In the palm of a cord-driven prosthetic hand, one moving block passes the pull on to all five digits. It runs on two parallel 3 mm steel rods, 6.8 mm apart, between two stops 41 mm apart, and must travel 20 mm. Take the thumb-side rod as datum. A 4 mm steel stud for a balance beam crosses the rods' plane squarely, 5.2 mm toward the thumb and 5.5 mm above the lower stop when the hand is open. A 5 mm post for the thumb's cord stands 12.2 mm toward the thumb and 9.5 mm higher. The beam turns 4.55 mm in front of the rods' plane. The main cord pulls up on the stud, 7.75 mm in front of that plane, and the thumb's cord down, 13.75 mm in front, each with up to 280 N. A beam that leans on the post forces both apart with 760 N. No oil, some water, 100 a year.

Sliding dry on steel, wet at times, points to acetal, but the leaning beam would crush it, so the block is of tin bronze CuSn8. At 100 a year it is milled.

The stops and the 20 mm of travel leave 21 mm for its height, and I use all of it, because height resists tipping. If the thumb alone holds, its 280 N acts 7 mm beside and 6 mm in front of the main cord. That makes 1.96 and 1.68 N m, or 93 and 80 N at the ends of the bores. The leaning beam is worse: 760 N / 34 mm² + 760 N × 7.75 mm / 48 mm³ = 145 MPa at the edge of the stud's seat, about twice what acetal stands. CuSn8 yields at over 200 MPa and also slides slowly on steel without oil. In it the block weighs 36 g, 30 g more than in acetal. The stud bends with 760 N × 3.5 mm / 6.3 mm³ = 422 MPa at the block's face, so I ask its designer for hardened stainless steel at the same 4 mm: 17-4PH in condition H900, which yields at over 1100 MPa.

The block is 8.5 mm thick, so its front stays 0.3 mm clear of the beam and stud and post get 8.5 mm of seat. It is 27 mm wide, which leaves 2 mm of material outside the post's hole. The rod bores are 3.2 mm, loose enough not to bind. The four upright corners are rounded to 3 mm.

The model, in CadQuery:

```python
"""Slider, of tin bronze CuSn8. The origin is the middle of the block, with x away from the thumb, y to the front and z up.

The thumb-side rod lies at x = 3.2, and the lower stop at z = -10.5 when the hand is open.
BEAM_AT, SLIDER_AT, THUMB_POST_AT and GUIDE_ROD_X are measured from the middle of the hand's wrist face.
"""

import cadquery as cq

BEAM_AT = (-4, -3.5, -45)
STUD_D = 4
SLIDER = (27, 8.5, 21)
SLIDER_AT = (-2, -11.25, -40)
SLIDER_CORNER = 3
SLIDER_BORE = 3.2
THUMB_POST_D = 5
THUMB_POST_AT = (-11, 2.5, -35.5)
GUIDE_ROD_X = (1.2, 8)
SLIDER_SEATS = [((at[0] - SLIDER_AT[0], at[2] - SLIDER_AT[2]), d) for at, d in ((BEAM_AT, STUD_D), (THUMB_POST_AT, THUMB_POST_D))]
SLIDER_BORES = [(x - SLIDER_AT[0], 0) for x in GUIDE_ROD_X]

slider = (
    cq.Workplane("XY")
    .box(*SLIDER)
    .edges("|Z")
    .fillet(SLIDER_CORNER)
    .faces(">Z")
    .workplane(origin=(0, 0, 0))
    .pushPoints(SLIDER_BORES)
    .hole(SLIDER_BORE)
)
for at, d in SLIDER_SEATS:
    slider = slider.faces("<Y").workplane(origin=(0, 0, 0)).pushPoints([at]).hole(d)

result = slider
```
